Please design the end support for a horizontal RF coil, one for each end, 800 a year. It stands on a grounded aluminium plate and keeps the coil's axis 80 mm above it. In use the whole unit hangs upside down, so the coil then hangs from its two supports.

Three insulating bars inside the coil carry the turns and butt against this part. They are 12 mm wide and lie 35 to 60 mm from the axis: one straight above it, the others 120° to each side. Each has an M5 thread in its end, 44 mm from the axis. Coil and bars weigh about 1.2 kg.

Cooling air must pass along the coil's bore, which is 108 mm across. The coil runs at about 130 °C and up to 9 kV peak from ground, at 3.2 MHz. A live terminal nut comes within 49 mm of the vertical centre plane, 45 mm below the axis. Its bolt ends 44 mm from that plane, 2 mm short of the face that the bars butt against. The live turns are 124 mm across outside and pass 4 mm from that face.

An insulator that stays stiff near 130 °C is needed between coil and plate, so the cheek is milled from 10 mm PEI. The load is small: half of 1.2 kg, about 6 N.

The foot is 92 mm wide, which leaves 3 mm beside the live nut; the end of its bolt passes 2 mm in front of the cheek. From 12 mm below the axis the sides slope in to a 24 mm wide top. That still covers the upper bar's screw and leaves more of the bore open. A 50 mm window on the axis lets air straight through the coil.

Three 5.5 mm holes on a 44 mm radius take the bars' screws, with counterbores 9 mm wide and 5 mm deep. The lower bars meet the cheek no lower than 35 mm below the axis, so some 35 mm of plastic lies between them and the grounded screws in the foot. The live turns come nearer: about 17 mm from the threads of those screws, through air and plastic. At 9 kV that is 0.5 kV/mm on average, where air breaks down at about 3 kV/mm, so it holds.

Two M4 threads, 30 mm either side of centre and 10 mm deep, enter the foot from below. The 10 mm thickness leaves 3 mm of plastic on each side of them.

The model, in CadQuery:

```python
"""Coil cheek. Its origin lies on the coil's axis, in the face that the bars butt against."""

import cadquery as cq

SIDES = -1, 1  # left and right of the centre plane
CLEAR = {3: 3.4, 4: 4.5, 5: 5.5, 6: 6.6}
PLATE_T = 8
COMB_ANGLES = 150, 30, 270  # one for each bar; only their number is used here
LF_Z = 88  # height of the coil's axis above the plate's underside
COMB_W = 12
COMB_SCREW = 44
CHEEK_SINK = (9, 5)
CHEEK_W, CHEEK_T, CHEEK_FOOT, CHEEK_WINDOW, CHEEK_SCREW_X, CHEEK_TAP = 92, 10, PLATE_T - LF_Z, 50, 30, 10

x, top = CHEEK_W / 2, COMB_SCREW + 8
cheek = (
    cq.Workplane("XY")
    .polyline([(-x, CHEEK_FOOT), (x, CHEEK_FOOT), (x, -COMB_W), (COMB_W, top), (-COMB_W, top), (-x, -COMB_W)])
    .close()
    .extrude(CHEEK_T)
    .edges("|Z")
    .fillet(4)
)
cheek = (
    cheek.copyWorkplane(cq.Workplane("XY", origin=(0, 0, CHEEK_T)))
    .circle(CHEEK_WINDOW / 2)  # lets the air through the coil
    .cutBlind(-CHEEK_T)
)
cheek = (
    cheek.copyWorkplane(cq.Workplane("XY", origin=(0, 0, CHEEK_T)))
    .polarArray(COMB_SCREW, 90, 360, len(COMB_ANGLES))
    .cboreHole(CLEAR[5], *CHEEK_SINK)
)
cheek = (
    cheek.copyWorkplane(cq.Workplane("XZ", origin=(0, CHEEK_FOOT, CHEEK_T / 2)))
    .pushPoints([(s * CHEEK_SCREW_X, 0) for s in SIDES])
    .hole(4, CHEEK_TAP)
)

result = cheek
```
